The gripper head of a lifting tool has a sheet cover. This is its front, which carries the operator's controls. Coordinates are across and up from the reel's axis, in mm.

- Side and bottom sheets join its rear. Their outer corners are (89, -59), (108, 9), (85, 59), (-66, 59), (-111, -29) and (-99, -59). The side sheets are bent with a 3.9 mm outer radius at the four upper corners.
- Controls with M16 necks: (-9, 38), (40, -7), (68, 42). The first two are valves made for a 1.9 mm panel.
- M5 fixing points: (-13, -48), (94, 9).
- M4 fixing points above the box: (0, 90), (-24.5, 65), (24.5, 65).
- Two clamp screws with 8.5 mm heads, at (-24.5, 89) and (24.5, 89), must stay reachable from the front.
- Loads: a gloved hand on the controls.
- 60 a year.

One flat blank is enough, because the neighbouring sheets bring the depth. I use DC01 at 1.9 mm, the thickness the valves are made for. It also welds well to the thin side sheets. The laser cuts the outline and all the holes in one go, so the controls need no marking out.

The outline follows the six corners. The upper four are rounded to 3.9 mm to lie flush with the bent sides, and the two at the bottom stay sharp, where a separate sheet meets them.

To reach the three high fixing points, the top edge grows into a triangle, 72 mm wide at its foot, with a 9 mm radius at its peak. A rectangle would cover the clamp screws. The triangle's sloping edges pass their heads with over 4 mm to spare.

Holes are 16.5 mm for the necks, 5.5 mm for M5 and 4.5 mm for M4.

The model, in build123d:

```python
"""Head front."""

import math
from build123d import *

THIN = 1.9
MEDIUM = 3.42
PLATE = 4.76
STOUT = 7.94
BEND_R = {THIN: 2, MEDIUM: 4, PLATE: 5, STOUT: 12}  # inside radii on the brake
CLEAR = {3: 3.4, 4: 4.5, 5: 5.5, 6: 6.6, 8: 9, 10: 11, 12: 13.5}  # ISO 273 clearance holes
NECK_THREAD = 16
COLLAR_T = 15.88
PIVOT_Z = -1070
COLLAR_X = 16.6
HEAD_Z = -1135
HEAD_OUTLINE = [(89, -59), (108, 9), (85, 59), (-66, 59), (-111, -29), (-99, -59)]
GABLE_AT = (0, 90)
GABLE_FOOT = 36
GABLE_H = 48
GABLE_SCREWS = [GABLE_AT, *[(s * (COLLAR_X + COLLAR_T / 2), PIVOT_Z - HEAD_Z) for s in (-1, 1)]]
WHEEL_AT, SELECTOR_AT, RELEASE_AT = (-9, 38), (40, -7), (68, 42)
POSTS_AT = [(-13, -48), (94, 9)]
CUT = Mode.SUBTRACT


def outline(corners):
    """A face through the corners, each rounded or chamfered by its third number."""
    points, edges, ends = [Vector(*c[:2]) for c in corners], [], []
    for k, (corner, here) in enumerate(zip(corners, points)):
        size = corner[2] if len(corner) > 2 else 0
        back, on = (points[k - 1] - here).normalized(), (points[(k + 1) % len(points)] - here).normalized()
        half = math.radians(back.get_angle(on)) / 2
        reach = size / math.tan(half) if size > 0 else -size
        ends.append((here + back * reach, here + on * reach))
        if size > 0:
            edges.append(Edge.make_three_point_arc(ends[k][0], here + (back + on).normalized() * (size / math.sin(half) - size), ends[k][1]))
        elif size < 0:
            edges.append(Edge.make_line(*ends[k]))
    edges += [Edge.make_line(ends[k - 1][1], ends[k][0]) for k in range(len(ends)) if (ends[k - 1][1] - ends[k][0]).length > 1e-6]
    face = Face(Wire(edges))
    return face if face.normal_at().Z > 0 else -face


with BuildPart() as front:
    with BuildSketch(Plane.XZ):
        add(outline([(*corner, BEND_R[THIN] + THIN if corner[1] > HEAD_OUTLINE[0][1] else 0) for corner in HEAD_OUTLINE]))
        with Locations((0, HEAD_OUTLINE[2][1])):
            add(outline([(-GABLE_FOOT, 0), (GABLE_FOOT, 0), (0, GABLE_H, 9)]))
        for d, places in ((NECK_THREAD + 0.5, [WHEEL_AT, SELECTOR_AT, RELEASE_AT]), (CLEAR[5], POSTS_AT), (CLEAR[4], GABLE_SCREWS)):
            with Locations(*places):
                Circle(d / 2, mode=CUT)
    extrude(amount=-THIN)

result = front.part
```
